A survey drone's fuselage ends in a removable nose cover. This part edges the open front of the hull, carries the cover and holds a radio.

Datum: the joint between hull skin and cover, on the centre line; y runs aft.

- At y = 0 the hull is 126 mm wide, 62 high above its parting plane and 68 below. Its skin is 0.9 thick.
- The cover is a dome 68 long with a 1.1 wall. Its four 2.5 holes lie at y = -6, 45 to each side of the centre line: two 45 above the parting plane and two 49 below.
- Two upright frame plates, 3 thick and 79 apart inside, end at y = 10.
- The radio is 56 wide, 12 deep and 30 high, weighs 28 g, and has its rear face at y = 8, centred on the parting plane.
- Air load on the cover is about 3 N; handling is rougher.
- The cover comes off for service.
- 100 a year.

The part joins a thin skin, a cover, two plates and a radio, all on a curved outline. Powder-printed PA12 makes that in one piece without a tool.

Behind the joint a band 10 mm long is bonded inside the skin; it is 1.6 thick at the ring and 2.1 at its rear edge, as the hull widens. Ahead of it a 12 mm spigot enters the cover with 0.3 of room, so the cover slides on by hand. Between them a 4 mm thick ring reaches 8 mm in from the hull's surface. It keeps the outline in shape and leaves the middle open for the radio.

Four 7 mm bosses behind the cover's holes give 2.2 mm tapping screws about 5 mm of nylon to hold in; the spigot alone is under 3 mm thick.

Two upright posts, 5 x 3 mm, end at y = 10 and take the ends of the frame plates in a bond. A bar 16 high and 2 thick runs between them with its front face at y = 8, where the light radio is held by double-sided tape.

The model, in CadQuery:

```python
"""Nose frame. y runs aft from the hull's own origin: the joint with the cover, y = 0 in the brief, is y = -372 here. z = 0 is the parting plane."""

import math
import cadquery as cq

GLUE = 0.1
PLY = 3
PRINT_PLAY = 0.3
SIDES = (1, -1)
ST22_CORE = 1.8
HULL = [(-372, 63, -68, 62, 0), (-320, 66, -71, 65, 0), (-200, 69, -76, 69, 0), (0, 70, -81, 74, 0), (200, 69, -80, 74, 0),
        (375, 62, -70, 70, 0), (480, 52, -54, 64, 0), (570, 41, -36, 54, 0), (660, 27, -16, 38, 6), (770, 10, 0, 19, 10)]
HULL_FULL, HULL_DRAFT, HULL_WALL = 2.2, 1.5, 0.9  # formed skins are drawn at their least wall
NOSE_Y = HULL[0][0]
NOSE_L = 68
SPIGOT, NOSE_SCREW_Y, NOSE_SCREWS = 12, NOSE_Y - 6, (45, 135, 225, 315)
BAY_W = 79
FRAME_FRONT = NOSE_Y + 10
RADIO, RADIO_Y, RADIO_BAR = (56, 12, 30), NOSE_Y + 2, (2, 16)  # on a bar across the nose frame


def blend(rows, u):
    """The row at u, on a smooth curve through the rows that never overshoots them."""
    rates = [[(q - p) / (b[0] - a[0]) for p, q in zip(a, b)] for a, b in zip(rows, rows[1:])]
    slopes = [rates[0], *([2 * p * q / (p + q) if p * q > 0 else 0 for p, q in zip(a, b)] for a, b in zip(rates, rates[1:])), rates[-1]]
    k = min(max(sum(r[0] <= u for r in rows) - 1, 0), len(rows) - 2)
    h = rows[k + 1][0] - rows[k][0]
    t = (u - rows[k][0]) / h
    return [(1 + 2 * t) * (1 - t) ** 2 * a + t * (1 - t) ** 2 * h * p + t * t * (3 - 2 * t) * b + t * t * (t - 1) * h * q
            for a, b, p, q in zip(rows[k], rows[k + 1], slopes[k], slopes[k + 1])][1:]


def steps(a, b, count):
    return [a + (b - a) * k / count for k in range(count + 1)]


def arch_point(y, half, mid, high, full, draft, angle):
    c, s = math.cos(angle), abs(math.sin(angle))
    r = (abs(c) ** full + s ** full) ** (-1 / full)
    return cq.Vector((half - math.tan(math.radians(draft)) * abs(high) * r * s) * r * c, y, mid + high * r * s)


def arch(y, half, mid, high, full, draft=0):
    """The upper or lower half of a rounded section across y; full = 2 is an ellipse."""
    lean = math.tan(math.radians(draft)) * abs(high)
    points = [arch_point(y, half, mid, high, full, draft, a) for a in steps(0, math.pi, 12)]
    tangents = [cq.Vector(-lean, 0, way * high) * (math.pi / 12) for way in (1, -1)]
    return cq.Edge.makeSpline(points, tangents=tangents, parameters=list(range(13)), scale=False)


def hull_row(y, side, wall=0, dome=False):
    half, belly, back, mid = blend(HULL, NOSE_Y if dome else y)
    size = math.sqrt(1 - ((NOSE_Y - y) / (NOSE_L - wall)) ** 2) if dome else 1
    return y, (half - wall) * size, mid, ((back if side > 0 else belly) - mid - side * wall) * size, HULL_FULL, HULL_DRAFT * size ** 8


def hull_section(y, wall=0, dome=False):
    return cq.Wire.assembleEdges([arch(*hull_row(y, side, wall, dome)) for side in SIDES])


def hull(wall, start, end):
    return cq.Workplane(obj=cq.Solid.makeLoft([hull_section(y, wall) for y in steps(start, end, 8)]))


def dome(wall=0):
    ys = [NOSE_Y - (NOSE_L - wall) * math.sin(math.radians(a)) for a in steps(0, 87, 14)]
    return cq.Workplane(obj=cq.Solid.makeLoft([hull_section(y, wall, True) for y in ys]))


def on_hull(y, degrees):
    """A place on the hull, with z pointing out; the angle runs from +x over the back, taken before the section is stretched to its width and height."""
    def point(at, angle):
        return arch_point(*hull_row(at, 1 if degrees < 180 else -1, 0, y < NOSE_Y), math.radians(angle))
    here = point(y, degrees)
    return cq.Plane(here, normal=(point(y + 0.01, degrees) - here).cross(point(y, degrees + 0.01) - here).normalized())


def slab(x0, x1, y0, y1, z0, z1):
    return (cq.Workplane("XY")
            .box(abs(x1 - x0), abs(y1 - y0), abs(z1 - z0), centered=False)
            .translate((min(x0, x1), min(y0, y1), min(z0, z1))))


def prism(section, length):
    """A section across y, drawn out along y."""
    return cq.Workplane(obj=cq.Solid.extrudeLinear(section, [], cq.Vector(0, length, 0)))


def bore(place, d, z0, z1):
    return cq.Workplane(place).workplane(offset=z0).circle(d / 2).extrude(z1 - z0)


def nose_screws():
    return [on_hull(NOSE_SCREW_Y, a) for a in NOSE_SCREWS]


frame = (
    hull(HULL_WALL + GLUE, NOSE_Y, FRAME_FRONT)
    .union(dome(HULL_WALL + 0.2 + PRINT_PLAY).intersect(slab(-80, 80, NOSE_Y - SPIGOT, NOSE_Y, -80, 80)))
    .cut(prism(hull_section(NOSE_Y - 2, 4, True), -SPIGOT))
    .cut(prism(hull_section(NOSE_Y + 2, 2.6), SPIGOT))
    .cut(prism(hull_section(NOSE_Y - 4, 8), 8))
)

for side in SIDES:  # posts for the ends of the longerons
    post = slab(side * (BAY_W / 2 - 2), side * (BAY_W / 2 + PLY), FRAME_FRONT - 3, FRAME_FRONT, -70, 70)
    frame = frame.union(post.intersect(hull(HULL_WALL + 1, NOSE_Y, FRAME_FRONT + 1)))

seat = RADIO_Y + RADIO[1] / 2
frame = frame.union(slab(-BAY_W / 2, BAY_W / 2, seat, seat + RADIO_BAR[0], -RADIO_BAR[1] / 2, RADIO_BAR[1] / 2))

for place in nose_screws():
    frame = frame.union(bore(place, 7, -8, -2.4))
for place in nose_screws():
    frame = frame.cut(bore(place, ST22_CORE, -9, 2))

result = frame
```
